The outer link of a robot's finger hinges on a 2.5 mm pin in a fork with an 8.4 mm slot and ends of 5.5 mm radius, and it should reach 40 to 50 mm beyond the pin. A steel link 2 mm thick bends it as the finger curls, through a 2 mm pin that lies 4.8 mm toward the back of the hand and 4.3 mm toward the knuckle from the hinge, and a rubber pad of 14 × 7.5 × 1.5 mm faces the palm 31 mm beyond the hinge. The pad may be pressed with 19 N, the robot works indoors, and 800 pieces are wanted a year.

A pressed pad asks 19 N × 31 mm = 0.59 N m of the hinge. The link's line passes the hinge at 5.8 mm while the finger is straight, but at only 3.15 mm when it is fully curled, so the link's pin sees up to 0.59 / 0.00315 = 187 N. Its two cheeks are 2.65 mm wide each, which gives 187 / (2 × 2.65 × 2) = 17.6 MPa. Sintered nylon yields at about 45 MPa and bears that, and sintering makes the rounded tip, tongue and lever in one piece without a tool.

The tip reaches 46 mm beyond the hinge, is about 13 × 11 mm at its root, and narrows to a rounded end. The full section starts 6.5 mm beyond the hinge, which clears the fork's ends by 1 mm. From there a tongue 7.8 mm wide enters the fork with 0.3 mm a side.

A 2.5 mm slot splits the tongue for the link. The hinge hole has 0.2 mm of play, as the finger turns on that pin. The link's pin has a knurled end and must stay put, so its hole is only 0.1 mm over size.

The pad is bonded into a round-ended recess, which places it and, along its middle, is 1.6 mm deep at the end toward the hinge and 0.7 mm at the other. The tip's flanks are round, so beside the pad's long edges the recess is 0.6 mm deep at most, and runs out to nothing toward the tip's end. Only the bond holds the pad there, and a pad that starts to lift must be replaced.

The part in build123d (millimetres):

```python
"""Fingertip."""

import math
from bisect import bisect
from functools import cache
from itertools import accumulate
from build123d import *

UP = (Align.CENTER, Align.CENTER, Align.MIN)


def bores(points, diameter, top, end, plane=Plane.XY, mode=Mode.SUBTRACT):
    """Holes (or, added, bosses) at points of a plane, between two heights above it."""
    with Locations(*[plane.location * Pos(x, y, min(top, end)) for x, y in points]):
        Cylinder(diameter / 2, abs(top - end), align=UP, mode=mode)


def bosses(points, diameter, top, end, plane=Plane.XY):
    bores(points, diameter, top, end, plane, Mode.ADD)


def block(x0, x1, y0, y1, z0, z1, plane=Plane.XY, mode=Mode.ADD):
    with Locations(plane.location * Pos((x0 + x1) / 2, (y0 + y1) / 2, (z0 + z1) / 2)):
        Box(abs(x1 - x0), abs(y1 - y0), abs(z1 - z0), mode=mode)


AXIS = [(0, 0)]


def cut_slot(plane, x0, x1, width, z0, z1):
    """A round-ended slot along the plane's x axis."""
    with BuildSketch(plane.offset(min(z0, z1))) as slot:
        with Locations(((x0 + x1) / 2, 0)):
            SlotCenterToCenter(abs(x1 - x0), width)
    extrude(slot.sketch, abs(z1 - z0), mode=Mode.SUBTRACT)


KNURL_PLAY = 0.1
Y = Vector(0, 1, 0)
Z = Vector(0, 0, 1)
LEFT, RIGHT = 1, -1


def outline(corners):
    """A face through corners (u, v) or (u, v, radius)."""
    with BuildSketch() as face:
        Polygon(*[c[:2] for c in corners], align=None)
        for c in corners:
            if len(c) > 2:
                fillet(face.vertices().sort_by_distance((*c[:2], 0))[0], c[2])
    return face.sketch


def prism(corners, plane, z0, z1, mode=Mode.ADD):
    extrude(plane.offset(z0) * outline(corners), z1 - z0, dir=plane.z_dir, mode=mode)


LINE = (0.8, 0.5)  # the groove round the tip: width, depth
DRAFT, WALL_DRAFT, SEAM_DRAFT = (math.tan(math.radians(angle)) for angle in (0.6, 1, 1.5))  # moulded covers: ears and rims, flat walls, flanks at the parting


def oval(z, back, front, half, n_back, n_front):
    """A section that is an ellipse where n is 2, and fuller where it is more."""
    mid, reach, points = (back + front) / 2, (front - back) / 2, []
    for k in range(28):
        c, s = math.cos(t := math.radians(360 * (k + 0.5) / 28 + 180)), math.sin(t)
        n = n_front if c > 0 else n_back
        r = (abs(c) ** n + abs(s) ** n) ** (-1 / n)
        points.append(Vector(mid + reach * r * c, half * r * s, z))
    return Wire([Edge.make_spline(points, periodic=True, parameters=list(range(29)))])


def parted(z, back, front, half, n_back, n_front):
    """An oval in two halves, which leave y = 0 with draft."""
    mid, reach, points = (back + front) / 2, (front - back) / 2, []
    for k in range(17):
        c, s = math.cos(t := math.radians(180 * k / 16)), math.sin(t)
        n = n_front if c > 0 else n_back
        r = (abs(c) ** n + abs(s) ** n) ** (-1 / n)
        points.append((mid + (reach - half * r * s * SEAM_DRAFT) * r * c, half * r * s))
    return Wire([Edge.make_spline([Vector(x, side * y, z) for x, y in points], parameters=list(range(17))) for side in (LEFT, RIGHT)])


def blended(z, points, blend, sharp=()):
    """Arcs through a ring of corners and middles; each corner that isn't sharp is blended."""
    count = len(points) // 2
    arcs = [Edge.make_three_point_arc(*[(*points[(2 * k + i) % len(points)], z) for i in range(3)]) for k in range(count)]
    ends = [[(arc @ t, arc % t) for t in ((k not in sharp) * blend / arc.length, 0.5, 1 - (k + 1 not in sharp) * blend / arc.length)] for k, arc in enumerate(arcs)]
    edges = []
    for k, (side, following) in enumerate(zip(ends, ends[1:] + ends[:1]), 1):
        (p, out), (q, on) = side[2], following[0]
        edges.append(Edge.make_three_point_arc(*[point for point, _ in side]))
        if k not in sharp:
            edges.append(Edge.make_bezier(p, p + out * blend * 0.6, q - on * blend * 0.6, q))
    return Wire(edges)


def boxed(z, front, front_x, front_y, half, back_x, back_y, back, blend):
    """A section of four crowned sides that meet in blended creases at (front_x, front_y) and (back_x, back_y)."""
    mid = (front_x + back_x) / 2
    return blended(z, [(front_x, -front_y), (front, 0), (front_x, front_y), (mid, half), (back_x, back_y), (back, 0), (back_x, -back_y), (mid, -half)], blend)


def creased(z, front, front_x, front_y, half, back_x, back_y, back, blend):
    """The same with flanks that are widest at x = 0, and leave it with draft."""
    ahead, behind = (Edge.make_tangent_arc((0, half), (math.copysign(1, x), -SEAM_DRAFT), (x, y)) @ 0.5 for x, y in ((front_x, front_y), (back_x, back_y)))
    flank = [(front_x, front_y), (ahead.X, ahead.Y), (0, half), (behind.X, behind.Y), (back_x, back_y)]
    return blended(z, [(front_x, -front_y), (front, 0), *flank, (back, 0), *[(x, -y) for x, y in flank[:0:-1]]], blend, (2, 5))


INWARD = {**dict.fromkeys((oval, parted), (0, 1, -1, -1, 0, 0)), **dict.fromkeys((boxed, creased), (0, -1, -0.9, -0.9, -1, 0.9, -0.9, 1, -0.3))}


def even(rows, count):
    """Rows at even steps, on curves that pass through the given ones and never overshoot them."""
    steps = [math.hypot(b[0] - a[0], max(abs(v - u) for u, v in zip(a[1:5], b[1:5]))) for a, b in zip(rows, rows[1:])]
    rates = [[(v - u) / h for u, v in zip(a, b)] for a, b, h in zip(rows, rows[1:], steps)]
    slopes = [rates[0], *([2 * p * q / (p + q) if p * q > 0 else 0 for p, q in zip(a, b)] for a, b in zip(rates, rates[1:])), rates[-1]]
    run, out = [0, *accumulate(steps)], []
    for i in range(count):
        s = run[-1] * i / (count - 1)
        k = min(bisect(run, s) - 1, len(steps) - 1)
        t, h = (s - run[k]) / steps[k], steps[k]
        out.append([(1 + 2 * t) * (1 - t) ** 2 * a + t * (1 - t) ** 2 * h * p + t * t * (3 - 2 * t) * b + t * t * (t - 1) * h * q for a, b, p, q in zip(rows[k], rows[k + 1], slopes[k], slopes[k + 1])])
    return out


@cache
def skin(section, rows, wall=0.0, shut=(False, False), count=16):
    """A smooth solid through rows that rise in z. With wall: the room inside it, which runs out past an end that isn't shut."""
    rows = even(rows, count)
    if wall:
        first, last = rows[0][0] + wall, rows[-1][0] - wall
        inset = []
        for k, row in enumerate(rows):
            a, b = rows[max(k - 1, 0)], rows[min(k + 1, len(rows) - 1)]
            lean = [(q - p) / (b[0] - a[0]) for p, q in zip(a, b)]
            sink = sum(-s * w / math.hypot(1, s) for s, w in zip(lean[1:4], INWARD[section][1:4])) / 3  # a sloping wall's inside lies along its normal
            inset.append([row[0] + wall * sink, *(v + w * wall * (math.hypot(1, s) - abs(s * sink)) for v, w, s in zip(row[1:], INWARD[section][1:], lean[1:]))])
        rows = [row for row in inset if (row[0] >= first or not shut[0]) and (row[0] <= last or not shut[1])]
        for end, inner, reach in ((0, 1, first - wall - 1), (-1, -2, last + wall + 1)):
            if not shut[end]:
                t = (reach - rows[end][0]) / (rows[end][0] - rows[inner][0])
                rows[end] = [u + (u - v) * t for u, v in zip(rows[end], rows[inner])]
    return Solid.make_loft([section(*row) for row in rows])


def seam_round(section, rows, z):
    """What a seam takes out of a skin at that height."""
    wide, deep = LINE
    row = min(even(rows, 400), key=lambda row: abs(row[0] - z))
    core = Face(section(z - wide, *(v + deep * w for v, w in zip(row[1:], INWARD[section][1:]))))
    return Solid.make_cylinder(70, wide, Plane((0, 0, z - wide / 2))).cut(Solid.extrude(core, Z * 2 * wide))


TIP_SEAMS = {"tip": -21, "thumb": -14}
FINGER_SLIT = 4.2
FINGER_HUB = 5.5
FINGERTIP = 46
PAD, PAD_SEATS = (14, 7.5, 1.5), {"root": (-6.5, -21), "tip": (-4, -31), "thumb": (-4, -24)}  # rubber: length, width, thickness; y and z of its seats
TIP_LEVER = 6.5
TIP_PIN = (TIP_LEVER * math.cos(math.radians(42)), TIP_LEVER * math.sin(math.radians(42)))
KNUCKLE_PIN, LEVER_D, RUN, ROOM = 2.5, 2, 0.2, 0.4  # RUN: play of a pin in a printed eye; ROOM: round a bought part in a printed pocket


def pad_seat(kind):
    y, z = PAD_SEATS[kind]
    return Plane((0, y, z), Z, -Y)


def cut_pad_seat(plane):
    reach = (PAD[0] - PAD[1]) / 2
    cut_slot(plane, -reach, reach, PAD[1] + ROOM, 0, 5)


def tip_rows(long, start, half):
    return ((-long, -1.2, 1.2, 1, 2, 2), (1.2 - long, -3.4, 3.4, 2.8, 2, 2), (5 - long, -5, 5, 4.4, 2.2, 2.2), (-long / 2, -half + 0.4, half - 0.4, 5.6, 2.6, 2.6), (start, -half, half, 5.6, 3.5, 3.5))


half = FINGER_SLIT - 0.3
with BuildPart() as tip:
    add(skin(oval, rows := tip_rows(FINGERTIP, -6.5, 6.6), count=12))
    add(seam_round(oval, rows, TIP_SEAMS["tip"]), mode=Mode.SUBTRACT)
    bosses(AXIS, 2 * FINGER_HUB - 1, -half, half, Plane.YZ)
    prism([(-4.5, -8), (-4.5, 0), (TIP_PIN[0] + 0.5, TIP_PIN[1] + 3.6, 2), (TIP_PIN[0] + 3.4, TIP_PIN[1], 2), (4.5, -8)], Plane.YZ, -half, half)
    block(-1.25, 1.25, -10, 10, -4, 10, mode=Mode.SUBTRACT)
    cut_pad_seat(pad_seat("tip"))
    bores(AXIS, KNUCKLE_PIN + RUN, -10, 10, Plane.YZ)
    bores([TIP_PIN], LEVER_D + KNURL_PLAY, -10, 10, Plane.YZ)

result = tip.part
```
